A toy quadcopter's battery pack clicks into the frame from below. Its lid closes the case, holds the plug and does the clicking. Datum: floor under the centre, nose to -y, in mm.

- Case: polypropylene; opening 21.2 x 32.8 at z 15.5, centred at y -0.3. The lid must never open again. Its underside at z 14.75 presses a foam pad.
- Frame: side walls with inner faces at x ±10.8, from z 15.5 to 21, free above; cross walls 0.8 thick at y ±5; towers 4.6 across, from z 18 up, at (±8.4, -12.6) and (±5.5, 14.6).
- Plug: flange 5.9 x 4.5 x 0.9, underside at z 16.2, centred at (0, 15.15). It must float a little to find its socket. The case's rear wall rises under it to z 16.2, 5.9 wide, and takes the push of plugging in.
- A child pulls the pack out with about 5 N, besides the plug's own grip. It weighs 10 g and must stay in when flipped.
- It must not go in the wrong way round.
- 200,000 a year.

To weld for good, the lid is polypropylene like the case, injection moulded as a 0.75 mm plate. A bead round its edge is 0.2 mm a side too large and melts into the wall under ultrasound; the 0.25 mm below it centres the lid first.

Four tongues, 3.6 mm wide and 0.75 mm thick, rise inside the frame's side walls. Each has a bead that catches 0.4 mm over the wall's top. With about 5.9 mm of free length, bending one that far takes roughly 1.1 N. The catching face is a 45° ramp, so a pull frees it. The bend tips the ramp to about 39° from the pull, and friction of 0.2 to 0.3 adds its share: 1.1 x (0.81 + 0.2) / (1 - 0.2 x 0.81) = 1.3 N a tongue, or 1.6 N at 0.3. Four of them take 5.3 to 6.5 N, less a little as the thin plate gives at their roots: at or somewhat above the 5 N asked. The pack's own weight is 0.1 N.

Three tongues stand 7.35 mm from the middle, the rear left one 12.6 mm. Turned round, that one runs into a tower and the pack stays out.

A small turret cages the plug's flange with 0.15 mm of play a side, which is its float.

CAD program (build123d, mm):

```python
"""Cell lid. Welded into the belly cover on a shear joint, drawn as moulded. Its turret cages the plug's flange, with float for the socket to centre it."""

import math
from build123d import *

Z_ARM = 15.5
Z_FRAME = 18
Z_ROOF = 21
Z_BOARD = 24.2
DRAFT = 0.7
LEAD_IN, EASE, ROOT_R = 0.3, 0.15, 0.3  # a lead-in's depth, and its width in thin walls; root radius
PLAY, ROOM = 0.1, 0.2  # a side: close, and free
SHELL = 0.75
WALL = 0.8
TRAY_W = 21.6
SPAR_Y = 5
TOWER_Y = -12.6
CONTACT_Y = 14.6
PAD_SQUEEZE = 0.3
CELL_PAD_T = 1.5
CELL_T = 7
CELL_Y = -0.3
CELL_GAP = CELL_PAD_T * (1 - PAD_SQUEEZE)
Z_LID = Z_ARM - SHELL
Z_CELL = Z_LID - CELL_GAP - CELL_T
Z_FLOOR = Z_CELL - CELL_GAP
BAY_W = 21
BAY_L = 32.6
LID_R = 0.4
TUB_DRAFT = 0.5
WELD_BEAD, WELD_PILOT = 0.2, 0.25  # shear joint: the lid's interference a side, and the depth that centres it first
TONGUE_W, TONGUE_T, BEAD, BEAD_LAND, TONGUE_TIP = 3.6, 0.75, 0.4, 0.2, 2
TONGUE_X, TONGUE_Y = TRAY_W / 2 - ROOM, SPAR_Y + (WALL + TONGUE_W) / 2 + EASE
PH = dict(pitch=2, w=5.9, d=4.5, h=6, off=0.55, mated=8, flange=0.9, pin=0.6, hole=0.9, wall=0.5, floor=1, key=1, key_side=-1)  # PH 2.0 with solid pins, keyed as JST B2B-PH-K in the wall nearer to them
Z_PLUG = Z_BOARD - PH["mated"]
Z_CAGE = Z_PLUG + PH["flange"] + PLAY / 2
DOWN = (Align.CENTER, Align.CENTER, Align.MAX)


def lean(height, angle=DRAFT):
    return height * math.tan(math.radians(angle))


def level(z):
    return Plane.XY.offset(z)


def bay(radius):
    """The room in the belly cover, with these corners."""
    with BuildPart() as room:
        with BuildSketch(level(Z_FLOOR)):
            with Locations((0, CELL_Y)):
                RectangleRounded(BAY_W, BAY_L, radius)
        extrude(amount=Z_ARM - Z_FLOOR, taper=-TUB_DRAFT)
    return room.part


def lid_plate():
    with BuildPart() as plate:
        add(bay(LID_R))
        split(bisect_by=level(Z_LID))
    return plate.part


def tongue_width():
    """A tongue's outline from the side; its eased corners find their way past the spars."""
    shoulder = Z_ROOF + BEAD + BEAD_LAND
    with BuildPart() as slab:
        with BuildSketch(Plane.YZ):
            side = [(TONGUE_W / 2, Z_LID), (TONGUE_W / 2 - lean(shoulder - Z_LID, 1), shoulder), (TONGUE_W / 2 - 2 * LEAD_IN, Z_ROOF + TONGUE_TIP)]
            Polygon(*side, *[(-y, z) for y, z in side[::-1]], align=None)
        extrude(amount=TRAY_W)
    return slab.part


def tongue():
    """A spring that rises inside the frame's side wall; its bead clicks over the wall's top and lets go under a pull of 1.3 N."""
    edge, back = TRAY_W / 2 + lean(Z_ROOF - Z_FRAME), TONGUE_X - TONGUE_T
    face, crest, top = TONGUE_X + lean(Z_ROOF - Z_ARM, TUB_DRAFT), Z_ROOF + BEAD, Z_ROOF + TONGUE_TIP
    with BuildPart() as spring:
        with BuildSketch(Plane.XZ) as section:
            Polygon((back - 1, Z_LID), (TONGUE_X - PLAY, Z_LID), (TONGUE_X, Z_ARM), (face, Z_ROOF - edge + face), (edge + BEAD, crest), (edge + BEAD, crest + BEAD_LAND),
                    (TONGUE_X - PLAY, top), (back + lean(top - Z_ARM, TUB_DRAFT), top), (back, Z_ARM), (back - 1, Z_ARM), align=None)
            fillet(section.vertices().sort_by_distance((back, Z_ARM, 0))[0], ROOT_R)
        extrude(amount=TONGUE_W, both=True)
        add(tongue_width(), mode=Mode.INTERSECT)
    return spring.part


TONGUE_PLACES = [Location((0, y, 0), turn) for y, turn in ((-TONGUE_Y, 0), (TONGUE_Y, 0), (-TONGUE_Y, 180), (-TOWER_Y, 180))]


def weld_bead():
    """The band round the lid's edge that melts into the belly cover's wall. It stops beside each tongue, where the mould's core passes."""
    out = lean(Z_ARM - Z_FLOOR, TUB_DRAFT) + WELD_BEAD
    with BuildPart() as bead:
        with BuildSketch(level(Z_ARM)):
            with Locations((0, CELL_Y)):
                RectangleRounded(BAY_W + 2 * out, BAY_L + 2 * out, LID_R + out)
        extrude(amount=WELD_PILOT - SHELL)
        chamfer(bead.edges().group_by(Axis.Z)[0], WELD_BEAD + PLAY / 2)
        with Locations(*[place * Pos(TONGUE_X, 0, Z_ARM) for place in TONGUE_PLACES]):
            Box(2 * TONGUE_T, TONGUE_W + 2 * ROOM, SHELL, align=DOWN, mode=Mode.SUBTRACT)
    return bead.part


def plug_outline(size, more=0):
    """The part of a plug that enters its socket, with its key, and this much more all round."""
    with BuildSketch() as shape:
        with Locations((0, size["off"])):
            Rectangle(size["w"] - 2 * (size["wall"] - more), size["d"] - 2 * (size["wall"] - more))
        with Locations((0, size["off"] + size["key_side"] * (size["d"] / 2 - size["wall"] + more))):
            Rectangle(size["key"] + 2 * more, 2 * size["wall"])
    return shape.sketch


cage_w, cage_d = PH["w"] + 2 * EASE, PH["d"] + 2 * EASE
centre = (0, CONTACT_Y + PH["off"])
with BuildPart() as lid:
    add([lid_plate(), weld_bead()])
    with Locations(*TONGUE_PLACES):
        add(tongue())
    with BuildSketch(level(Z_ARM)):
        with Locations(centre):
            RectangleRounded(cage_w + 2 * SHELL, cage_d + 2 * SHELL, SHELL + ROOM)
    extrude(amount=Z_CAGE + SHELL - Z_ARM, taper=DRAFT)
    chamfer(lid.edges(Select.LAST).group_by(Axis.Z)[-1], LEAD_IN)
    with BuildSketch(level(Z_CAGE)):
        with Locations(centre):
            RectangleRounded(cage_w, cage_d, ROOM)
    extrude(amount=Z_LID - Z_CAGE, taper=-DRAFT, mode=Mode.SUBTRACT)
    with BuildSketch(level(Z_CAGE)):
        with Locations((0, CONTACT_Y)):
            add(plug_outline(PH, EASE))
    extrude(amount=SHELL, mode=Mode.SUBTRACT)

result = lid.part
```
